The motor-driven carriage of an outdoor camera slide needs a softer leading face at each end, since a hand, stalk or cable lying on the rail meets that end first, pushed with up to 130 N. Measured from the carriage's underside, its aluminium end face is 80 mm wide and 18.5 mm high, with two M3 threads 7.5 mm up and 8 mm to each side of the middle. Screw heads on the rail pass 1 mm below that underside, so nothing may hang lower; 100 a year are needed.

Acetal is softer than the aluminium edge behind it, stands sun and wet well when black, and needs no finish. A small block like this is milled from plate at 100 a year.

It covers the full 80 mm width and stands 8 mm ahead of the carriage, so it touches first. Its lower edge is flush with the carriage's underside, which keeps the 1 mm over the rail's screw heads. It is 16.5 mm high, 2 mm below the deck's top. The four corners of the outline are rounded by 2 mm. The edges round the front face, which meet the hand, are rounded by 1 mm. Acetal hardly yields to a hand at 130 N, so a square edge would press into it along a sharp line.

The two M3 heads sit in counterbores 4 mm deep, 1 mm below the face, so no metal meets the hand. Another 4 mm of acetal remains under them. A push goes straight into the carriage's end face and doesn't load the screws.

The part in build123d (millimetres):

```python
"""Carriage cap. The carriage's end face lies at x = 0 and its underside at z = 38.5; y = 0 is its middle."""

from functools import cache
from build123d import *

X = Vector(1, 0, 0)
Z = Vector(0, 0, 1)
BASE = (Align.CENTER, Align.CENTER, Align.MIN)
CUT = Mode.SUBTRACT
CLEAR = {2: 2.4, 3: 3.4, 4: 4.5, 5: 5.5, 6: 6.6, 8: 8.5}
COUNTERBORE = {3: 6, 4: 8, 5: 9.5}
CARRIAGE_W = 80
DECK_Z = 38.5
CAP_T, CAP_H, CAP_SCREW = 8, 16.5, (8, 46)


def aim(at, along):
    """The place at a point, with its z along a direction."""
    return Plane(origin=at, z_dir=along).location


def rod(at, along, d, length, mode=Mode.ADD):
    with Locations(aim(at, along)):
        Cylinder(d / 2, length, align=BASE, mode=mode)


def block(x, y, z, r=0, along=Z, mode=Mode.ADD):
    """A cuboid between limits, with its edges along one axis rounded."""
    x, y, z = sorted(x), sorted(y), sorted(z)
    plane, u, v, w = (Plane.XY, x, y, z) if along is Z else (Plane.YZ, y, z, x) if along is X else (Plane.ZX, z, x, y)
    with BuildSketch(plane.offset(w[0])) as outline:
        with Locations((sum(u) / 2, sum(v) / 2)):
            RectangleRounded(u[1] - u[0], v[1] - v[0], r) if r else Rectangle(u[1] - u[0], v[1] - v[0])
    extrude(outline.sketch, w[1] - w[0], mode=mode)


def holes(points, along, d, depth, lead=0):
    for at in points:
        rod(at, along, d, depth, CUT)
        if lead:
            with Locations(aim(at, along)):
                Cone(d / 2 + lead, d / 2, lead, align=BASE, mode=CUT)


def counterbored(points, along, m, seat, depth):
    holes(points, along, COUNTERBORE[m], seat)
    holes(points, along, CLEAR[m], depth)


CAP_SCREWS = [(side * CAP_SCREW[0], CAP_SCREW[1]) for side in (-1, 1)]


@cache
def make_carriage_cap():
    with BuildPart() as cap:
        block((0, CAP_T), (-CARRIAGE_W / 2, CARRIAGE_W / 2), (DECK_Z, DECK_Z + CAP_H), 2, X)
        fillet(cap.edges().group_by(Axis.X)[-1], 1)  # the edges that meet a hand
        counterbored([(CAP_T, y, z) for y, z in CAP_SCREWS], -X, 3, CAP_T / 2, CAP_T)
    return cap.part


result = make_carriage_cap()
```
